The middle section of a three-part music-stand column slides in a 9.8 mm bore and takes a 7 mm rod inside, both with 0.2 to 0.5 mm of play. A pin across the outer tube, its top 267 mm below that tube's mouth, stops it on the way down. Each tube's thumb screw sits 6 mm below its mouth and has a loop 20.5 mm wide; the two loops must clear each other when the column is closed. The upper M4 screw passes through this tube's wall to reach the rod, and its collar may sit 9° out of line. The lower screw presses a 2.5 mm flat tip on the outside with up to 625 N. Bending is 3 N m, and at least 40 mm stays inserted. We need 30,000 a year, for indoor use with damp hands.

Length follows from the closed column. The tube stands on the pin 267 mm down, and its mouth must be more than 20.5 mm above the outer one for the loops to clear. At 295 mm the screws are 28 mm apart, with nearly 8 mm between loops.

S355 tube of 9.5 mm with a 1.1 mm wall has 0.3 mm of play outside and, with its 7.3 mm bore, 0.3 mm around the rod. It is sawn, drilled and nickel-plated.

The screw hole is 6 mm, which leaves 1 mm around an M4 screw for a collar out of line. It is also the weakest section: 3 N m over about 24 mm³ gives 125 MPa, against 355.

The lower screw bears directly on the wall. I estimate 300 MPa there at 625 N, still to be tested, so a much harder turn will mark the tube.

CAD program (CadQuery, mm):

```python
"""Middle tube."""

import cadquery as cq

MIDDLE_D = 9.5
WALL = 1.1                                  # bears the lower screw's end, and leaves 0.3 of play around the rod
MIDDLE_L = 295
COLLAR_H = 12
SCREW_HOLE, SCREW_DROP = 6, COLLAR_H / 2    # the screw passes the tube's wall even if the collar is 9 degrees out of line
d = MIDDLE_D
length = MIDDLE_L

screw_hole = (
    cq.Workplane("YZ")
    .center(0, -SCREW_DROP)
    .circle(SCREW_HOLE / 2)
    .extrude(d / 2)
)

result = (
    cq.Workplane("XY")
    .circle(d / 2)
    .circle(d / 2 - WALL)
    .extrude(-length)
    .cut(screw_hole)
)
```
